- Lower half of a farm drone's nose; it carries electronics and a camera. One per drone, 20,000 a year.
- Datum: middle of the body frame's rear face; x forward, z up. In flight the nose hangs 10° down.
- Frame above: x 0 to 72, down to z -36 at the back and, with 1° of draft, -37.3 at the front; M4 threads below at x 30 and 60, y ±132.
- Upper cover: meets at z 0, with screw posts at (186, ±108).
- Flight computer: four M3 rubber dampers, feet at x 107 and 153, y ±42, z -52.
- Radio, 60 g: two screws at x 92 and 152, y -125, z -42.
- Camera, 140 g, hung below at (182, 0, -62): M3 at y ±20, cable in the middle.
- Two aerials with M6 studs: (168, ±112).
- Lamps, 32 mm wide: y ±160 at the front, down to z -18.
- Recess unit, 36 mm square: centred on z 0 from x 224.
- Legs pass at x below 76, |y| above 160.
- Rain gets in from above; daily hosing, sun.

Water will get in, so the tray has to let it out. With the nose 10° down it collects at the front edge, where two 5 mm holes drain it at (209, ±24), either side of the camera. They don't empty the two lamp housings, whose floors lie higher and tip forward: without a drain, each would keep a puddle 3 mm deep under its lamp. So each housing has a 5 mm hole of its own in its floor, at (210, ±160).

The tray is one ASA moulding, 2.5 mm thick, which stands sun and needs no paint. Electronics are screwed in from above before the tray goes up to the frame.

The flight computer's four dampers stand on 8 mm posts with pressed-in M3 inserts, because the dampers' studs need metal threads. The radio sits on two posts with 2.8 mm holes for tapping screws. Camera and aerials fasten through plain holes in the floor.

Screws to the frame and the upper cover go up through 9.5 mm wells. These bring the skin to the threads, so short screws do.

The rear corners are cut away for the legs, and the front edge is notched for the lamps and the recess unit. Posts, wells and floor holes all lie along the mould's pull.

The part in CadQuery (millimetres):

```python
"""Nose tray."""

import math
import cadquery as cq

PX, NX, NY, PZ, NZ = (1, 0, 0), (-1, 0, 0), (0, -1, 0), (0, 0, 1), (0, 0, -1)
BOTH = (1, -1)
DRAFT = 1
LEAN = math.tan(math.radians(DRAFT))
WALL = 2.5  # moulded covers
CLEAR = {3: 3.4, 4: 4.5, 5: 5.5, 6: 6.6, 8: 8.4}
LAND = 0.1  # a gate's land stands so far out of a curved edge
PILOT = 2.8  # for 3.5 mm tapping screws
FRAME_SLOPE = 10
CROSS_DEPTH = 72
CROSS_HALF_HEIGHT = 36
CROSS_RIB_Y, COVER_SCREW_X = 132, (30, 60)
POT_UNDER = 4
SLOPE = math.radians(FRAME_SLOPE)
NOSE_UP = (-math.sin(SLOPE), 0, math.cos(SLOPE))
NOSE_FACETS = [((-52, 0, 0), (-1, 0, 0.03)), ((0, 0, 72), (0.12, 0, 1)), ((0, 213, 0), (0, 1, 0.06)), ((0, 209, 48), (0.1, 1, 0.8)), ((92, 213, 0), (0.32, 1, 0.1)), ((204, 0, 0), (1, 0, 0.1)), ((198, 0, 30), (1, 0, 1.1)),
               ((0, 213, 0), (0, 1, -0.35)), ((92, 213, 0), (0.32, 1, -0.45)), ((204, 0, 0), (1, 0, -0.25)), ((0, 0, -56), NZ), ((8, 0, -37), (-1, 0, -0.9))]
RIDGE_FACETS = [((32, 0, 60), (-1, 0, 0.3)), ((108, 0, 77), NOSE_UP), ((176, 0, 89), (0.55, 0, 1)), ((237, 0, 0), (1, 0, 0.06)), ((237, 0, 0), (1, 0, -0.3)), ((108, 64, 77), (0, 1, 0.55)), ((236, 36, 0), (0.6, 1, 0.04)),
                ((236, 36, 0), (0.6, 1, -0.25)), ((0, 0, -62), NZ), ((100, 0, -62), (-1, 0, -0.6)), ((0, 100, 0), (0, 1, -0.3))]
BROW_FACETS = [((150, 0, 0), NX), ((222, 0, 0), (1, 0, 0.03)), ((222, 0, 60), (0.12, 0, 1)), ((0, 76, 0), (0, 1, 0.05)), ((0, 72, 48), (0, 1, 1)), ((222, 0, -2), (1, 0, -0.8)), ((0, 76, -1.4), (0, 1, -0.5)), ((0, 0, -45), NZ)]
LAMP_FACETS = [((140, 0, 0), NX), ((218, 0, 0), (1, 0, 0.03)), ((218, 0, 0), (1, 0, -0.03)), ((218, 0, 58), (-0.1, 0, 1)), ((0, 183, 0), (0, 1, 0.04)), ((0, 183, 0), (0, 1, -0.04)), ((0, 137, 0), (0, -1, 0.04)),
               ((0, 137, 0), (0, -1, -0.04)), ((0, 0, -26), NZ)]
INTAKE_X, INTAKE_HALF, INTAKE_HIGH = 224, 18, 18
LAMP_AT = (214, 160, 16)
LAMP_SIZE = (32, 68)
TRAY_FLOOR = -62
GIMBAL_X = 182
GIMBAL_SCREW_Y = 20
AVIONICS_AT = (130, 0, -38)
AVIONICS_POSTS = [(x, y) for x in (-23, 23) for y in (-42, 42)]
DAMPER_HEIGHT = 10
RADIO_AT, RADIO_POSTS = (122, -125, -42), [(-30, 0), (30, 0)]
AERIAL_AT = (168, 112, -56)
NOSE_DRAIN_X, NOSE_DRAIN_Y, NOSE_DRAIN_D = 209, 24, 5  # at the tray's lowest edge, either side of the camera's lens
LAMP_DRAIN_X = 210  # at the front of each lamp housing's floor, under the middle of the lamp
NOSE_TIES = [(186, 108), (186, -108)]


def cone(at, along, d, length, draft=0.0):
    """A round post, d across at its foot; it narrows by the draft angle."""
    at, along = cq.Vector(at), cq.Vector(along)
    if draft:
        return cq.Solid.makeCone(d / 2, d / 2 - length * math.tan(math.radians(draft)), length, at, along)
    return cq.Solid.makeCylinder(d / 2, length, at, along)


def faceted(facets, radius=0.0, inset=0.0, across="y"):
    """The convex body behind these facets and their mirror images, with rounded edges; inset gives the same body a wall further in."""
    planes = [(cq.Vector(p), cq.Vector(n).normalized()) for p, n in facets]
    for axis in across:
        flip = lambda v: cq.Vector(*(-c if a == axis else c for a, c in zip("xyz", v.toTuple())))
        planes += [(flip(p), flip(n)) for p, n in planes if flip(n) != n]
    body = cq.Workplane().box(2400, 2400, 2400)
    for p, n in planes:
        beyond = cq.Workplane(cq.Plane(origin=p - n * max(radius, inset), normal=n)).rect(9000, 9000).extrude(5000)
        body = body.cut(beyond)
    solid = body.solids().val()
    if radius > inset:
        shells = solid.shell([], radius - inset, kind="arc").Shells()
        solid = cq.Solid.makeSolid(max(shells, key=lambda s: s.BoundingBox().DiagonalLength))
    return cq.Workplane(obj=solid)


def well_seats():
    """Where the screws sit, and which way their wells open: on the cross frame's drafted bottom, and at the ties."""
    down = cq.Vector(-LEAN, 0, -1).normalized()
    seats = [(cq.Vector(x, side * CROSS_RIB_Y, -(CROSS_HALF_HEIGHT + x * LEAN)), down) for x in COVER_SCREW_X for side in BOTH]
    return seats + [(cq.Vector(x, y, 0), cq.Vector(NZ)) for x, y in NOSE_TIES]


def well(seat, inset, d=9.5):
    """The pit in a cover down which a screw goes; seat lies under its floor."""
    at, along = seat
    return cone(at + along * (WALL - inset), along, d + 2 * inset, 90, -2)


def with_wells(form, inset):
    for seat in well_seats():
        form = form.cut(well(seat, inset))
    return form


def nose_skin(inset):
    lamps = faceted(LAMP_FACETS, 5, inset, "").mirror("XZ", union=True)
    return (
        faceted(NOSE_FACETS, 9, inset)
        .union(faceted(RIDGE_FACETS, 7, inset))
        .union(faceted(BROW_FACETS, 6, inset))
        .union(lamps)
    )


def lower_cover(posts):
    """The lower half of a cover, with its screw wells and posts, notched for the cross frame."""
    skin = nose_skin(0)
    cover = with_wells(skin, 0).cut(with_wells(nose_skin(WALL), WALL))
    cover = cover.cut(cq.Workplane().box(600, 600, 200, centered=(True, True, False)))
    for at, along in well_seats():
        cover = cover.cut(cone(at, along, CLEAR[4], WALL))
    middle = nose_skin(WALL / 2)
    for at in posts:
        cover = cover.union(middle.intersect(cone(at, NZ, 7, 70, -0.5)))
        cover = cover.cut(cone(at, NZ, PILOT, 10))
    cover = cover.cut(frame_notch())
    # the flat land on which the gate is trimmed
    wide, deep = 10, 2
    land_x = skin.val().BoundingBox().xmax + LAND
    gate = cq.Workplane().box(1.2, wide, deep).translate((land_x - 0.6, INTAKE_HALF + 7, -deep / 2))
    return cover.union(gate)


def frame_notch():
    return faceted([((CROSS_DEPTH + 1, 0, 0), (1, 0, -LEAN)), ((0, 0, -CROSS_HALF_HEIGHT), (-LEAN, 0, -1))])


def air_intake():
    return faceted([((INTAKE_X, 0, 0), NX), ((INTAKE_X + 20, 0, 0), PX), ((INTAKE_X, INTAKE_HALF, 0), (0, 1, 0.03)), ((INTAKE_X, 0, INTAKE_HIGH), PZ)], across="yz")


def lamp_windows():
    (x, y, z), (wide, high) = LAMP_AT, LAMP_SIZE
    window = faceted([((-6, 0, 0), NX), ((9, 0, 0), PX), ((0, wide / 2 + 0.9, 0), (0, 1, 0.012)), ((0, wide / 2 + 0.9, 0), (0, 1, -0.03)), ((0, 0, z + high / 2 + 0.3), PZ), ((0, 0, z - high / 2 - 0.3), NZ)])
    return [window.translate((x, side * y, 0)) for side in BOTH]


DAMPER_SEATS = [cq.Vector(AVIONICS_AT) + cq.Vector(x, y, -POT_UNDER - DAMPER_HEIGHT) for x, y in AVIONICS_POSTS]

tray = lower_cover([cq.Vector(RADIO_AT) + cq.Vector(x, y, 0) for x, y in RADIO_POSTS])
for p in DAMPER_SEATS:
    tray = tray.union(cone(p, NZ, 8, p.z - TRAY_FLOOR - 1, -DRAFT))
for p in DAMPER_SEATS:
    tray = tray.cut(cone(p, NZ, 4, p.z - TRAY_FLOOR - WALL))

openings = (
    cq.Workplane("XY")
    .pushPoints([(0, side * 210) for side in BOTH])  # room for the legs
    .rect(2 * CROSS_DEPTH + 8, 100)
    .pushPoints([(GIMBAL_X, 0)])
    .circle(7)
    .pushPoints([(GIMBAL_X, side * GIMBAL_SCREW_Y) for side in BOTH])
    .circle(CLEAR[3] / 2)
    .pushPoints([(AERIAL_AT[0], side * AERIAL_AT[1]) for side in BOTH])
    .circle(CLEAR[6] / 2)
    .pushPoints([(x, side * y) for x, y in ((NOSE_DRAIN_X, NOSE_DRAIN_Y), (LAMP_DRAIN_X, LAMP_AT[1])) for side in BOTH])
    .circle(NOSE_DRAIN_D / 2)
    .extrude(-90)
)
tray = tray.cut(openings)
for opening in [*lamp_windows(), air_intake()]:
    tray = tray.cut(opening)

result = tray
```
